- Crews on a work platform lay tool cables along the deck's left side. Near the rear, the cables must be kept from slipping out over the edge, and it must be possible to tie them up.
- Datum: the top edge of the kick plate there, which is 3 mm mild steel.
- Barrier needed: at least 80 mm above that edge, over at least 150 mm of length.
- It stands against the kick plate's inner face, where people's legs pass.
- A knee or boot may push its top edge with 500 N.
- Only one per machine: 2,000 a year.

A flat plate does the job, so I cut it from the same 3 mm S235 sheet as the kick plate. It is 200 mm long and 120 mm high. With 20 mm lapped on the kick plate for welding, 100 mm stands above it.

The push bends it at the kick plate's top edge: 500 × 100 / (200 × 3² / 6) = 167 MPa, under the 235 MPa yield. No folded edge is needed.

For cable ties there are six 9 mm holes: four in a row 55 mm from the lower edge, and two more at 102 mm. All lie above the lap, so a tie can pass round behind. Holes 50 mm apart let a tie go through two of them.

The upper corners have a 15 mm radius, since legs brush past. The laser cuts everything in one pass.

The part in OpenSCAD (millimetres):

```openscad
// Cable guard. x runs rearward from its middle, y up from its lower edge, which lies 20 mm below the kick plate's top edge.

$fn = 96;

sheet_t = 3;
width = 200;
height = 120;
corner_r = 15;
hole_d = 9;

holes = [for (x = [-75, -25, 25, 75]) [x, 55], [25, 102], [75, 102]];

module outline() {
    hull() {
        translate([-width / 2, 0])
            square([width, height - corner_r]);
        for (side = [-1, 1])
            translate([side * (width / 2 - corner_r), height - corner_r])
                circle(r = corner_r);
    }
}

linear_extrude(height = sheet_t, center = true)
    difference() {
        outline();
        for (p = holes)
            translate(p)
                circle(d = hole_d);
    }
```
